- Elastic element of a robot's force sensor: nearly all force between tool and arm passes through it and must strain it measurably in six directions.
- Zero is the lower face, with angles round the tool's axis.
- Arm side: a seat in a Ø76 bore, open inside Ø59. Six M4 on Ø67.4 at 30°, 90° and so on; one Ø4 dowel at 120°.
- Tool side: a Ø38 face with a Ø16 pilot 3 mm high. Six M4 on Ø27 at 0°, 60° and so on; two Ø4 dowels at 30° and 150°.
- Dowels stand 5.5 mm proud.
- A circuit board's standoffs, with M3 studs 6 mm long, stand on Ø67.4 at 60°, 180° and 300°.
- Foil gauges are 8 × 5 mm.
- Load: 12.5 kg, its centre 129 mm away, in any direction.
- 3,000 a year.

Six unknown forces need six signals. Three spokes between a hub and a rim give them, with two bridges on each: one for bending out of the disc, one for bending within it.

The moment is 12.5 × 9.81 × 0.129 = 15.8 N m. It puts 15,800 / (1.5 × 24.25) = 434 N on the most loaded spoke. The spokes are 6 thick, 10.5 long and 7 wide at the middle. Their corners widen them towards the ends, so bending peaks some 4.25 mm from the middle, where they are 9.1 wide: about 434 × 4.25 / 54.6 = 34 MPa, or some 0.05% strain. That reads well and leaves a wide margin for knocks in 7075-T6, which is chosen for its high elastic limit.

A side force reads far more faintly. The spokes are about 4.5 times as stiff lengthwise as sideways, so 12.5 × 9.81 = 123 N puts only 123 / (1.5 × 5.5) = 15 N across the most bent spoke. That makes 0.8 MPa at the spoke's edges, but a gauge 5 mm wide reaches only 2.5 mm from the centreline. The most under it, some 3 mm from the middle, is 15 × 3 × 2.5 / 208 = 0.54 MPa, or some 0.0008% strain, and a full bridge gives at most 0.015 mV per volt of its supply. To show 1 N, the amplifier must resolve 0.1 µV per volt.

A disc is turned to Ø75.9 × 6 and three windows are milled through it. Their 3.5 mm corners suit the cutter and spread the stress. Hub, spokes and rim are one piece, since a screwed joint in the measuring path would creep.

The dowel holes are reamed, so side loads don't shift the screws. The 6 mm thickness also takes the dowels and the M3 threads.

The model, in CadQuery:

```python
"""Sensor body. Hub and ring joined by three spokes that carry the strain gauges"""

import cadquery as cq

CLEAR = {2: 2.4, 2.5: 2.9, 3: 3.4, 4: 4.5, 5: 5.5, 6: 6.6, 8: 9}
EASY = 0.05
LEAD_IN = 0.5
TOOL_NECK = 19
SENSOR = 6
SENSOR_R = 38
SENSOR_RIM = 29.5
SPOKE = 7
SENSOR_OUTER, SENSOR_INNER, SENSOR_PILOT, SPOKES = 33.7, 13.5, 16, (90, 210, 330)
DOWEL = (4, 12)
HUB_DOWELS = (30, 150)
RIM_DOWEL = 120
TOOL_POSTS = (60, 180, 300)


def sensor_blank():
    return (
        cq.Workplane("XY")
        .circle(SENSOR_R - EASY)
        .circle(SENSOR_PILOT / 2)
        .extrude(SENSOR)
        .faces("<Z").edges().chamfer(LEAD_IN)
        .faces(">Z").edges().chamfer(0.3)
    )


def sensor_windows():
    spokes = (
        cq.Workplane("XY")
        .polarArray(SENSOR_RIM - 5, 0, 360, len(SPOKES))
        .rect(20, SPOKE)
        .extrude(SENSOR)
    )
    return (
        cq.Workplane("XY")
        .circle(SENSOR_RIM)
        .circle(TOOL_NECK)
        .extrude(SENSOR)
        .cut(spokes)
        .edges("|Z").fillet(3.5)
        .rotate((0, 0, 0), (0, 0, 1), SPOKES[0])
    )


result = (
    sensor_blank()
    .cut(sensor_windows())
    .faces(">Z").workplane(origin=(0, 0, SENSOR))
    .polarArray(SENSOR_OUTER, 30, 360, 6).hole(CLEAR[4])
    .polarArray(SENSOR_INNER, 0, 360, 6).hole(CLEAR[4])
    .polarArray(SENSOR_OUTER, TOOL_POSTS[0], 360, len(TOOL_POSTS)).hole(3)
    .polarArray(SENSOR_INNER, HUB_DOWELS[0], HUB_DOWELS[1] - HUB_DOWELS[0], 2).hole(DOWEL[0] + 0.02)
    .polarArray(SENSOR_OUTER, RIM_DOWEL, 360, 1).hole(DOWEL[0] + 0.02)
)
```
